A swinging outrigger leg hangs on a vertical 50 mm pin by two of these, one above the other. Each holds a bronze bush, 56 mm outside and as long as the part is thick, which must stay below 80 MPa under 107 kN across the pin. The leg's root plate is welded on 107 mm from the pin's axis. On the opposite side the part must stop the leg at both ends of a 47° swing, against 30 mm posts whose centres lie 85 mm from the pin and 28.07° beyond the leg's line. A 20 mm lock pin passes 62 mm from the pin on that line. The bush needs grease from outside. The shop's laser ends at 25 mm plate. Yearly need: 100, for wet sites.

Bush pressure sets the thickness: 107 kN on 50 × 40 mm is 53 MPa, while 25 mm, the most the laser cuts, would give 86. So the blank is flame-cut from 40 mm S355.

A head of 50 mm radius leaves 44 × 40 mm of steel beside the bore, less the grease way, stressed to 65 MPa. It runs at full width into the root plate. The tail is 50 mm wide: its flank lies 25 mm off the line and the post adds 15, which matches 85 × sin 28.07° = 40 mm. A flame-cut edge is too rough for a stop that must also line up a lock hole, so the tail is milled.

The 20.5 mm lock hole keeps 14.7 mm of steel on each side. The 56 mm seat is bored after welding, in line with the other lug. A 5 mm way from an M6 nipple thread brings grease to the bush.

CAD program (build123d, mm):

```python
"""Arm lug. Its tail meets the leg's stops, and is milled; stock: what the blank has over there."""

import math
from build123d import *

LEG_BUSH = 56
LOCK_R = 62
LOCK_D = 20
LUG_T = 40
TAIL_W = 50
STOP_R = 85
ARM_ROOT_T = 15
TAIL_FILLET = 10
ARM_ROOT = 122


def holes(d, spots):
    with Locations(*spots):
        Circle(d / 2, mode=Mode.SUBTRACT)


def panel(u0, u1, v0, v1, r=0, mode=Mode.ADD):
    """A rectangle by its sides, in the open sketch."""
    with Locations(((u0 + u1) / 2, (v0 + v1) / 2)):
        RectangleRounded(u1 - u0, v1 - v0, r, mode=mode) if r else Rectangle(u1 - u0, v1 - v0, mode=mode)


def link(a, b, width, mode=Mode.ADD):
    """A bar with round ends about the points a and b, in the open sketch."""
    SlotCenterPoint(((a[0] + b[0]) / 2, (a[1] + b[1]) / 2), b, width, mode=mode)


def rod(d, a, b, mode=Mode.ADD):
    """A cylinder from a to b, in the open part."""
    add(Solid.make_cylinder(d / 2, math.dist(a, b), Plane(a, z_dir=Vector(b) - Vector(a))), mode=mode)


def bore(d, mouth, way, depth):
    rod(d, mouth, tuple(Vector(mouth) + Vector(way).normalized() * depth), Mode.SUBTRACT)


LUG_R = 50
greased = True
stock = 0

with BuildPart() as lug:
    with BuildSketch() as flat:
        Circle(LUG_R)
        panel(0, ARM_ROOT - ARM_ROOT_T, -LUG_R, LUG_R)
        link((-STOP_R, 0), (0, 0), TAIL_W + 2 * stock)
        fillet(flat.vertices().filter_by_position(Axis.X, -LUG_R, -LUG_R / 2), TAIL_FILLET)
        holes(LEG_BUSH, [(0, 0)])
        holes(LOCK_D + 0.5, [(-LOCK_R, 0)])
    extrude(amount=LUG_T)
    if greased:
        bore(6, (0, LUG_R, LUG_T / 2), (0, -1, 0), 8)
        bore(5, (0, LUG_R, LUG_T / 2), (0, -1, 0), LUG_R)

result = lug.part
```
